This jaw sits under the bolt's head in a connector that clamps two cables, 14 mm either side of an M8 bolt. The bolt pulls with 10 kN through a flat washer, 24 mm across, whose underside is 28.5 mm from the plane of the rubber pads' faces (depth zero). Cables up to 11 mm (tap) and 14 mm (main) across tilt the jaw by up to 15° to the bolt, yet both must get the same force.

A seal stands on two feet, 41.4 × 8 mm, centred 10.5 mm either side of the bolt, at 13 deep. In their mid-planes two 2 mm blades take the load, from 18 (tap side) to 19.5 (main side), backs at 16.5 deep.

The opposite jaw has two tongues, inner faces 17.25 mm from the bolt axis at the root. Their slots are 3.6 mm wide at the closed end, 24.8 mm beyond that jaw's pads. Opening must stop at 17.8 mm between pads. Outdoors, −45 to +55 °C, 300,000 a year.

The tilt shapes this part. Its back is arched to a radius of 27 mm about a line 1.5 mm deep, midway between the cables, and runs out in 15° slopes. However the jaw tilts, the washer's force passes between the cables and each gets 5 kN. The bolt hole is oblong to match: 8.4 mm wide at the jaw face, about 23 mm long where it leaves the arched back. The washer therefore bears only beside the hole, and the plastic there will creep somewhat; I accept that for a plain washer.

Glass-filled PA6, injection moulded along the bolt, suits the load and the volume. The blades stand in slots 3.5 mm deep, on ribs about 4.4 mm wide between cored cells.

Each end carries a pip 1.6 mm wide, ramped to snap into the tongue's slot and rounded to rock there. Its back is 7 mm deep, so it meets the slot's end at 24.8 − 7 = 17.8 mm of opening.

The model, in CadQuery:

```python
"""Upper body."""

from math import cos, radians, tan
import cadquery as cq

DRAFT = 0.6
FACE = 6  # the bodies' jaw faces
HALF_LENGTH = 17
GROOVE_Y = 14
GROOVES = [(-GROOVE_Y, 10.5), (GROOVE_Y, 11)]  # tap, main: y and radius
FLOOR, BLADE_BACK = 13, 16.5  # the seals stand on the floor, the blades in slots below it
PAD_Z0 = 6.5
PAD_Z1 = 14.5
FOOT_HALF, FOOT_PLAY = 20.7, 0.25
FOOT = [(x, -FOOT_HALF, FOOT_HALF, PAD_Z0, PAD_Z1) for x in (FACE, FLOOR)]
BLADE_PLAY, SLOT_LEAD = 0.05, 0.3  # a side
CORING_R = 0.45  # three cored cells on each side leave a braced rib 4.5 wide behind each blade
CROWN, PIVOT, LIP = 28.5, 1.5, 1.2
CROWN_R = CROWN - PIVOT  # curved about the line between the clamped cables, so that both get the same force
TILT = 15  # the most unequal cables tilt the body by 11.5 degrees, and by nearly 15 while they are pierced
UPPER_HALF, BACK_HALF, SHOULDER_R, EDGE_R = 25, 20.5, 2.5, 0.6
FLUTES, FLUTE_PITCH = 5, 5.1
FLUTE = (25.3, -1.3, 1.3, 16.2, 18), (29, -1.5, 1.5, 10, 18)
SHORT_FLUTE = FLUTE[0], (29, -1.5, 1.5, 11.3, 18)  # the middle three run out at the washer's rim
RECESS = (15.5, 15.5, 26, 14.6, 18), (29, 13.5, 26, 14.4, 18)
PIP_W, PIP_BACK, PIP_FOOT, PIP_TOP, PIP_NOSE = 1.6, 7, 15, 19.2, 3.5
BOLT_HOLE = 8.4
UPPER_CORING = (FACE, 7.8, 22, -4.5, 4.5), (22.5, 12.2, 17.5, -4.2, 4.2)
UPPER_CELLS = [((FLOOR, -5.3, 5.3, 6.7, 8.3), (24, -5.1, 5.1, 6.85, 8.15)), ((FLOOR, 6.7, 20.3, 6.7, 8.4), (23, 6.9, 18.2, 6.85, 8.3)),
               ((FLOOR, -5.3, 5.3, 12.7, 14.2), (23.8, -5.1, 5.1, 12.85, 14)), ((FLOOR, 6.7, 14.3, 12.7, 14.2), (22.5, 6.9, 13.4, 12.85, 13.9))]
TONGUE_PLAY = 0.25
BLADE_T, BLADE_BRIDGE = 2, 6  # four bridges of 2 x 10.5 carry 1.8 A/mm2
BLADE_Z = (PAD_Z0 + PAD_Z1) / 2
TEETH = [[(6.1, 0), (2.6, 1.1), (BLADE_BRIDGE, 4)],
         [(7.3, 0), (3.6, 1.1), (6.8, 2.5), (3.45, 3.4), (BLADE_BRIDGE, 5.5)]]
BLADE_ENDS = -GROOVE_Y - TEETH[0][-1][1], GROOVE_Y + TEETH[1][-1][1]  # unequal: seal and blades seat only one way round


def lean(depth):
    return depth * tan(radians(DRAFT))


def taper(ends, grown=(0, 0), radius=0):
    """A block between two rectangles (x, y0, y1, z0, z1), each grown on all sides."""
    (xa, ya0, ya1, za0, za1), (xb, yb0, yb1, zb0, zb1) = [
        (x, y0 - g, y1 + g, z0 - g, z1 + g) for (x, y0, y1, z0, z1), g in zip(ends, grown)]
    block = cq.Workplane("ZX", origin=(xa, ya0, za0)).wedge(
        za1 - za0, xb - xa, ya1 - ya0, zb0 - za0, yb0 - ya0, zb1 - za0, yb1 - ya0, centered=False)
    if radius:
        block = block.edges("not #X").fillet(radius)
    return block


def both(shape):
    """The shape and its copy half a turn round the bolt."""
    return shape.union(shape.rotate((0, 0, 0), (1, 0, 0), 180))


def corners(shape):
    return both(shape).union(both(shape.mirror("XZ")))


def jaw_room(coring, cells):
    """Cable grooves, seal pockets, blade slots and coring of a body."""
    floor, throat, back = [(x, *BLADE_ENDS, BLADE_Z - BLADE_T / 2, BLADE_Z + BLADE_T / 2) for x in (FLOOR, FLOOR + SLOT_LEAD, BLADE_BACK)]
    room = cq.Workplane("XY")
    for cell in cells:
        room = room.union(taper(cell, radius=CORING_R))
    room = (
        room.mirror("XZ", union=True)
        .union(taper(FOOT, (FOOT_PLAY + lean(FLOOR - FACE), FOOT_PLAY), CORING_R))
        .union(taper((floor, back), (BLADE_PLAY + lean(BLADE_BACK - FLOOR), BLADE_PLAY)))
        .union(taper((floor, throat), (SLOT_LEAD, 0)))
        .mirror("XY", union=True)
        .union(both(taper(coring, radius=CORING_R)))
    )
    half = HALF_LENGTH + TONGUE_PLAY / 2  # the grooves end short of the tongues
    for y, r in GROOVES:
        room = room.union(cq.Workplane("XY", origin=(0, y, -half)).circle(r).extrude(2 * half))
    return room


def upper_outside():
    slope = tan(radians(TILT))
    ridge = PIVOT + CROWN_R / cos(radians(TILT))
    side = [(ridge - BACK_HALF * slope, BACK_HALF), (FACE + LIP, UPPER_HALF - lean(LIP)), (FACE, UPPER_HALF)]
    # ramped to snap into the tongue's slot, and rounded to rock in it
    pip = (
        cq.Workplane("XZ", origin=(0, PIP_W / 2, 0))
        .polyline([(PIP_BACK, PIP_FOOT), (PIP_BACK, PIP_TOP), (FACE, PIP_TOP), (PIP_NOSE, HALF_LENGTH),
                   (PIP_NOSE, HALF_LENGTH - 1), (FACE, PIP_FOOT)])
        .close()
        .extrude(PIP_W)
        .edges("|Z").edges(">X")
        .fillet(0.45 * PIP_W)
    )
    back = HALF_LENGTH - lean(CROWN + 1 - FACE)
    body = (
        cq.Workplane("XY", origin=(0, 0, -HALF_LENGTH - 1))
        .polyline([(ridge, 0), *side, *[(x, -y) for x, y in reversed(side)]])
        .close()
        .extrude(2 * (HALF_LENGTH + 1))
        .edges("|Z").edges(">>X[-2]")
        .fillet(SHOULDER_R)
        .edges("|Z").edges(">X")
        .fillet(CROWN_R)
        .intersect(taper([(FACE, -30, 30, -HALF_LENGTH, HALF_LENGTH), (CROWN + 1, -30, 30, -back, back)]))
        .edges()
        .filter(lambda e: abs(e.Center().z) > back and e.Center().x > FACE + 1)
        .fillet(EDGE_R)
        .cut(corners(taper(RECESS)))
    )
    for y in [(i - (FLUTES - 1) / 2) * FLUTE_PITCH for i in range(FLUTES)]:
        flutes = both(taper(FLUTE if abs(y) > FLUTE_PITCH else SHORT_FLUTE))
        body = body.cut(flutes.translate((min(0, ridge - abs(y) * slope - CROWN), y, 0)))
    # oblong hole, in which the bolt leans
    low, high = [(2 * x * slope, BOLT_HOLE + 2 * lean(x - FACE)) for x in (FACE, CROWN)]
    hole = (
        cq.Workplane("YZ", origin=(FACE, 0, 0))
        .slot2D(sum(low), low[1])
        .workplane(offset=CROWN - FACE)
        .slot2D(sum(high), high[1])
        .loft(ruled=True)
    )
    return body.union(both(pip)).cut(hole)


result = upper_outside().cut(jaw_room(UPPER_CORING, UPPER_CELLS))
```
